Fingers must not get into a boat propeller from behind, and the jet should leave it with less swirl. One part does both, in the mouth of the propeller's plastic duct.

From the outlet plane, forward positive: the duct's bore is 112.6 mm at 0 and 112.85 mm at 12 mm. Its outside is 119.6 mm. Four notches cut right through its wall, 90° apart, open aft and 12 mm deep, 4.3 mm wide at the mouth and 4.0 mm at the bottom. The turning shaft ends at 14 mm, and the nearest blade edge is at 25 mm.

The propeller's torque peaks at 3 N m, and the worst case is that you take all of it. ISO 13857 allows slots of 8 mm at 20 mm from the danger. Salt water and sun. The duct is glass-filled nylon. Yearly need: 1,000.

Nylon with 30% glass matches the duct, so the two can be welded by ultrasound, and a two-plate mould makes the part with no slides.

Two crossed bars make four vanes against the swirl. They run out to 118.6 mm, into the duct's notches, where 3 N m puts only 3,000 / (4 x 58) = 13 N on each arm. Seven rings fill the space between them. They are 2 mm thick at 7.9 mm pitch, which leaves 5.9 mm gaps at the forward edge.

These gaps end 13 mm from the nearest blade edge. There the finger rule allows slots of 6 mm, since these need only 10 mm, and the last 0.1 mm is left for moulding. Five rings at 10 mm pitch would leave 8 mm gaps, which need 20 mm, and the four quarters inside the first ring would pass a 9.8 mm disc: a finger could reach the blades. Now the quarters pass only a 3.7 mm disc.

The part is 12 mm deep, its weld ridges apart, and stops 2 mm short of the shaft. Bars and rings thin toward the aft face for draft, the bars from 3.6 to 2.3 mm.

The arms are welded to the flat bottoms of the notches, and flat on flat, nylon doesn't weld reliably by ultrasound. So the forward face of each arm has a pointed ridge, 0.5 mm high, 1 mm wide and 2.5 mm long, where it meets the duct's wall. The ridge melts first, and the arm sinks to the bottom of its notch.

One weakness remains. The grating blocks about 34% of the duct, which costs thrust.

The model, in CadQuery:

```python
"""Outlet vanes. Finger guard and flow straightener."""

import math
import cadquery as cq

DUCT_D = 119.6
DUCT_DRAFT = 0.6
GUARD_WALL = 3.5
VANES = 4
VANE_LENGTH = 12
VANE_THICK = 3.6
VANE_RINGS, VANE_RING_THICK = (8, 15.9, 23.8, 31.7, 39.6, 47.5), 2  # gaps under 6 mm keep fingers off the blades
RIDGE_WIDTH, RIDGE_HEIGHT, RIDGE_LENGTH = 1, 0.5, 2.5  # melts first when the arms are welded into their notches


def drafted(width, length, corner, z0, z1, draft):
    """A block with round corners that has these sizes at z0, and narrows toward z1."""
    height = abs(z1 - z0)
    face = cq.Face.makePlane(length, width)
    outline = face.fillet2D(corner, face.Vertices()).outerWire()
    end = outline.offset2D(-height * slope(draft), "intersection")[0].translate(cq.Vector(0, 0, height))
    plane = cq.Plane((0, 0, z0), (1, 0, 0), (0, 0, z1 - z0))
    return cq.Workplane(obj=cq.Solid.makeLoft([outline, end]).moved(plane.location))


def slope(angle):
    return math.tan(math.radians(angle))


def duct_radius(z):
    return DUCT_D / 2 + z * slope(DUCT_DRAFT)


lean, rim = VANE_LENGTH * slope(1.2), duct_radius(VANE_LENGTH) - GUARD_WALL - 0.05
ridge = (  # on the forward face of an arm, where it meets the duct's wall
    cq.Workplane("YZ")
    .workplane(offset=rim + 0.2)
    .polyline([(-RIDGE_WIDTH / 2, VANE_LENGTH), (RIDGE_WIDTH / 2, VANE_LENGTH), (0, VANE_LENGTH + RIDGE_HEIGHT)])
    .close()
    .extrude(RIDGE_LENGTH)
)

vanes = cq.Workplane("XZ")
for middle in (*VANE_RINGS, rim - VANE_RING_THICK / 2):
    a, b = middle - VANE_RING_THICK / 2, middle + VANE_RING_THICK / 2
    vanes = vanes.polyline([(a + lean, 0), (b - lean, 0), (b, VANE_LENGTH), (a, VANE_LENGTH)]).close()
vanes = vanes.revolve(360, (0, 0), (0, 1))

arm = drafted(DUCT_D - 1, VANE_THICK, 0.5, VANE_LENGTH, 0, 3)
for i in range(VANES // 2):
    vanes = vanes.union(arm.rotate((0, 0, 0), (0, 0, 1), i * 360 / VANES))
for i in range(VANES):
    vanes = vanes.union(ridge.rotate((0, 0, 0), (0, 0, 1), i * 360 / VANES))

result = vanes
```
